A 4 kW, two-pole, 50 Hz motor needs the stationary part of its magnetic circuit, which also holds the three-phase winding.

- Rotor inside: 75.2 mm across and 130 mm long; it can run 0.08 mm off centre.
- Aluminium housing outside: 145 mm bore. At the top its wall has a 5 mm hole, 52 mm behind this part's front face, for a spring pin whose inner end is 67 mm from the axis.
- Flux density in the air gap peaks at 0.70 T.
- Winding: 24 slots, each for 72 wires of 1.0 mm plus insulation, with copper filling less than half the slot. Wires go in from the bore.
- It must not turn or slide under 13 N·m, even if a stalled motor overheats.
- Number needed: 5,000 a year.

Alternating flux would heat solid steel, so the core is a stack of 0.5 mm electrical steel sheets, stamped and interlocked to 130 mm.

A 76 mm bore leaves a 0.4 mm gap, five times the rotor's possible offset. The slots widen outward from 5.8 to 10.2 mm, which keeps the teeth parallel at 4.4 mm. Each tooth gathers flux from 9.95 mm of bore: 0.70 × 9.95/4.4 = 1.6 T. Behind the slots 17 mm of steel carries half a pole: 0.70 × 38/17, again about 1.6 T.

A slot is about 130 mm² and its copper 57 mm², so it is less than half full. Openings 2.6 mm wide let the wires in.

The outside is 145.2 mm, a 0.2 mm shrink fit. Aluminium outgrows steel by about 11 millionths per kelvin, so the grip lasts to roughly 125 K above room temperature. Beyond that, a pin in the 5 mm hole drilled into the core keeps it from turning.

The model, in build123d:

```python
"""Stator core. Its front face lies on z = 0, Z runs to the rear along the axis, and Y is up."""

from build123d import *

CASING_BACK = 44
COVER_RIM_T = 4
BRACKET_AT = CASING_BACK + COVER_RIM_T
BRACKET_L = 77
HOUSING_AT = BRACKET_AT + BRACKET_L
STACK_AT = 153
STACK_L = 130
STATOR_D = 145
STATOR_BORE = 76
SHRINK_FIT = 0.2
SLOTS = 24
SLOT_FROM = STATOR_BORE / 2 + 1
SLOT_DEPTH = 16.6
SLOT_WIDTHS = (5.8, 10.2)
SLOT_CORNER = 3
PIN_D, PIN_L, PIN_AT, PIN_TOP = 5, 10, 80, 77  # backs up the shrink fit in a stalled, overheated motor
CUT = Mode.SUBTRACT


def outline(corners, plane=Plane.XZ):
    """A closed sketch through corners (a, b) or (a, b, radius)."""
    with BuildSketch(plane) as sketch:
        Polygon(*[c[:2] for c in corners], align=None)
        for a, b, radius in (c for c in corners if len(c) == 3):
            fillet(sketch.vertices().sort_by_distance((a, b))[0], radius)
    return sketch.sketch


PIN_SEAT = Plane((0, PIN_TOP, PIN_AT), z_dir=(0, 1, 0))


def stator_slot(lining=0):
    """One slot's section, or the room inside a lining of its walls and floor."""
    near, far, floor = SLOT_WIDTHS[0] / 2 - lining, SLOT_WIDTHS[1] / 2 - lining, SLOT_FROM + SLOT_DEPTH - lining
    return outline([(SLOT_FROM, -near), (floor, -far, SLOT_CORNER - lining), (floor, far, SLOT_CORNER - lining), (SLOT_FROM, near)], Plane.XY)


stock = 0

with BuildPart() as core:
    with BuildSketch():
        Circle((STATOR_D + SHRINK_FIT) / 2 + stock)
        Circle(STATOR_BORE / 2, mode=CUT)
        with PolarLocations(0, SLOTS):
            add(stator_slot(), mode=CUT)
        with PolarLocations(STATOR_BORE / 2, SLOTS):
            Rectangle(4, 2.6, mode=CUT)
    extrude(amount=STACK_L)
    with Locations(Pos(0, 0, HOUSING_AT - STACK_AT) * Location(PIN_SEAT)):
        Hole(PIN_D / 2, PIN_L + 0.5)

result = core.part
```
